Payloads of up to 20 kg stand on this lid, which comes off whenever the battery or electronics of a mobile robot need attention. It rests at z = 179.5 on two flanges between y = 96 and 118 on each side of the robot's centre, with M4 threads at (±140, ±105). M3 threads for payload plates lie in the same flanges at (±100, ±107.5). Fixed covers end at x = ±151.6, their top faces at z = 181.5. The front is toward -x. A rangefinder goes there on four M3 screws, in pairs 56 and 40 mm wide and 70 mm apart; a camera bracket with three M4 holes at 25 mm pitch goes at the rear. Two blind grommets made for a 24 mm hole let cables through. Make 300 a year.

I take 196 N on a line down the middle, spanning 192 mm between the flanges: 9,400 N mm. In 1.5 mm S235, 302 long, the section left beside the holes on that line is 94 mm³, so it sees 100 MPa. That is enough.

Two lips 6.5 high fold down outside the walls with 0.6 mm of play. They locate the lid across the hull. At 302 long it leaves a 0.6 seam at each cover, and its face at z = 181 lies half a millimetre under theirs.

The grommet holes are at x = ±84 on the centre line, the front one inside the rangefinder's pattern and the rear one near the camera's three 4.5 holes. The four fixing holes are 4.8. Plate screws pass through 3.4 holes straight into the flanges, so heavy payloads hardly bend the sheet.

The part in build123d (millimetres):

```python
"""Deck."""

from build123d import *

skin_t = 1.5
deck_z = 181
hull_y = 118
screw_y = 105
deck_screw_x = 140
m3_clear = 3.4
m4_clear = 4.5
m4_wide = 4.8
deck_x = 151
lip_h = 6.5
lip_gap = 0.6
lip_r = 1.5
grommet_x = 84
grommet_hole = 24
edge_hole_x, edge_hole_y = 100, 107.5
scanner_holes = [(x, e * y) for x, y in ((-118, 28), (-48, 20)) for e in (-1, 1)]  # RPLIDAR A1 pattern
camera_holes = [(114.5, y) for y in (-25, 0, 25)]
both = (-1, 1)


def on_top(x, y, z=deck_z):
    return Pos(x, y, z)


deck_seats = [on_top(a * deck_screw_x, b * screw_y) for a in both for b in both]
edge_seats = [on_top(a * edge_hole_x, b * edge_hole_y) for a in both for b in both]
deck_holes = [(seat, m4_wide) for seat in deck_seats] + [(on_top(*at), m4_clear) for at in camera_holes]
deck_holes += [(seat, m3_clear) for seat in edge_seats + [on_top(*at) for at in scanner_holes]]
deck_holes += [(on_top(e * grommet_x, 0), grommet_hole) for e in both]
lip_y = hull_y + lip_gap + skin_t
deck_corners = [(lip_y, deck_z - lip_h), (lip_y, deck_z), (-lip_y, deck_z), (-lip_y, deck_z - lip_h)]  # (y, z)


def meet(line_a, line_b):
    """Where two lines (point, direction) cross."""
    (p, a), (q, b) = line_a, line_b
    return p + a * ((q - p).cross(b).Z / a.cross(b).Z)


def left_of(way):
    return Vector(-way.Y, way.X)


def shifted(corners, by):
    """The lines through neighbouring corners, each moved to its left."""
    points = [Vector(c) for c in corners]
    ways = [(b - a).normalized() for a, b in zip(points, points[1:])]
    return [(p + left_of(way) * by, way) for p, way in zip(points, ways)]


def rounded(points, radii, plane=Plane.XZ):
    """A polygon with a radius (or 0) at each corner."""
    with BuildSketch() as shape:
        with BuildLine():
            Polyline(*points, close=True)
        make_face()
        for point, r in zip(points, radii):
            if r:
                fillet(shape.vertices().sort_by_distance(Vector(point))[0], r)
    return plane * shape.sketch


def folded(corners, t, inner_radii, plane=Plane.XZ):
    """The section of a sheet folded at the corners."""
    lines = shifted(corners, t)
    other = [lines[0][0], *(meet(a, b) for a, b in zip(lines, lines[1:])), Vector(corners[-1]) + left_of(lines[-1][1]) * t]
    lefts = [a[1].cross(b[1]).Z > 0 for a, b in zip(lines, lines[1:])]
    near = [0, *(r + t * left for r, left in zip(inner_radii, lefts)), 0]
    far = [0, *(r + t * (not left) for r, left in zip(inner_radii, lefts)), 0]
    return rounded([Vector(c) for c in corners] + other[::-1], near + far[::-1], plane)


def cutouts(holes, windows=()):
    """The outlines of holes and windows, each on its own face of a folded piece."""
    return [seat * Face(Wire.make_circle(d / 2)) for seat, d in holes] + [seat * Face.make_rect(*size) for seat, size in windows]


with BuildPart() as part:
    extrude(folded(deck_corners, skin_t, [lip_r] * 2, Plane.YZ), amount=deck_x, both=True)
    extrude(cutouts(deck_holes), amount=skin_t + 1, both=True, mode=Mode.SUBTRACT)

result = part.part
```
